On the domed canopy of a spraying drone, a 2.4 GHz aerial 5 mm thick stands upright 88 mm to the left of the centre line, as seen from the front, and 120 mm ahead of the centre, and it needs a cover against spray, wind and knocks that lets radio through. Heights count from the plane of the arms: the aerial ends at 92 mm, and the canopy's skin is at about 67 mm there and slopes down toward the outside. We need 500 covers a year, and the canopy should get no further holes for them.

Radio must pass, so the cover is plastic. With 500 a year and a foot that follows a double-curved dome, printing in PA12 powder saves a mould and gives the curved foot for nothing.

The shape is a hollow fin of elliptical sections, long in the direction of flight and leaning rearward, so that it meets the wind narrow side first. It ends 102 mm above the arms' plane, 10 mm over the aerial. The side walls are about 1.65 mm thick, and the top 4 mm is solid, where the section is too slim to hollow out.

The foot is cut to the canopy's own surface with 0.2 mm left for adhesive. Bonding all round keeps water out and needs no holes. The open underside also lets loose powder out after printing.

CAD program (CadQuery, mm):

```python
"""Left fin."""

import math
import cadquery as cq

SHELL_DRAFT = 3
SKIRT_H = 14
RIM = [(56, -238), (63, -275.4), (166, -215.9), (166, 215.9), (86.2, 262)]
RIM_ROUNDS = (12, 30)
DOME_ROWS = [
    (31, [(57, -234), (66, -264), (160, -209), (160, 209), (82, 253)], (11, 30)),
    (45, [(56, -227), (68, -247), (143, -201), (146, 184), (76, 226)], (11, 36)),
    (58, [(52, -212), (66, -224), (116, -189), (120, 140), (62, 182)], (11, 40)),
    (68, [(41, -194), (56, -200), (85, -173), (88, 88), (46, 130)], (10, 38)),
    (75, [(22, -168), (35, -171), (52, -150), (54, 20), (26, 62)], (10, 26)),
]
FIN_X = 88
FIN_Y = -128
FIN_WALL = 1.5
FIN_BOND = 0.2
FIN_ROWS = [(52, 0, 52, 17), (70, 2, 42, 12.5), (86, 8, 25, 8), (98, 14, 11, 4.5), (102, 16, 5, 2)]  # z, sweep, half length, half width


def tan(degrees):
    return math.tan(math.radians(degrees))


def both_sides(half):
    return [*half, *[(-x, y) for x, y in reversed(half)]]


def figure(corners, z, radii):
    """The outline of a polygon at height z, with a radius for each corner."""
    points = [cq.Vector(x, y, z) for x, y in corners]
    face = cq.Face.makeFromWires(cq.Wire.makePolygon(points, close=True))
    for point, r in zip(points, radii):
        corner = min(face.Vertices(), key=lambda v: (v.Center() - point).Length)
        face = face.fillet2D(r, [corner])
    return face.outerWire()


def drawn_in(corners, amount):
    """The plan with each side moved inward by amount."""
    points = [cq.Vector(*p) for p in corners]
    lines = []
    for a, b in zip(points, points[1:] + points[:1]):
        n = cq.Vector((b - a).y, -(b - a).x).normalized()
        lines.append((n, n.dot(a) - amount))
    return [((p * n.y - q * m.y) / m.cross(n).z, (q * m.x - p * n.x) / m.cross(n).z) for (m, p), (n, q) in zip(lines[-1:] + lines, lines)]


def plan_rounds(rounds, inset=0):
    """Corner radii of a shell's plan; the notch's corner is hollow, so it grows inward."""
    half = [rounds[0] + inset, rounds[0] - inset, *[rounds[1] - inset] * 3]
    return half + half[::-1]


def canopy_dome():
    """The canopy's dome as a solid, from the top of the skirt to the crown."""
    inset = SKIRT_H * tan(SHELL_DRAFT)
    sections = [figure(drawn_in(both_sides(RIM), inset), SKIRT_H, plan_rounds(RIM_ROUNDS, inset))]
    for z, half, rounds in DOME_ROWS:
        sections.append(figure(both_sides(half), z, plan_rounds(rounds)))
    return cq.Workplane(obj=cq.Solid.makeLoft(sections))


def fin_body(rows, wall=0):
    """The fin as a solid; with wall, the room inside it."""
    sections = [
        cq.Wire.makeEllipse(
            length - 1.6 * wall,
            width - 1.1 * wall,
            cq.Vector(FIN_X, FIN_Y + sweep_back, z),
            cq.Vector(0, 0, 1),
            cq.Vector(0, 1, 0),
        )
        for z, sweep_back, length, width in rows
    ]
    return cq.Workplane(obj=cq.Solid.makeLoft(sections))


def make_right_fin():
    """Hollow cover of a radio aerial, bonded on the canopy."""
    return (
        fin_body(FIN_ROWS)
        .cut(fin_body(FIN_ROWS[:-1], FIN_WALL))
        .cut(canopy_dome().translate((0, 0, FIN_BOND)))
    )


result = make_right_fin().mirror("YZ")
```
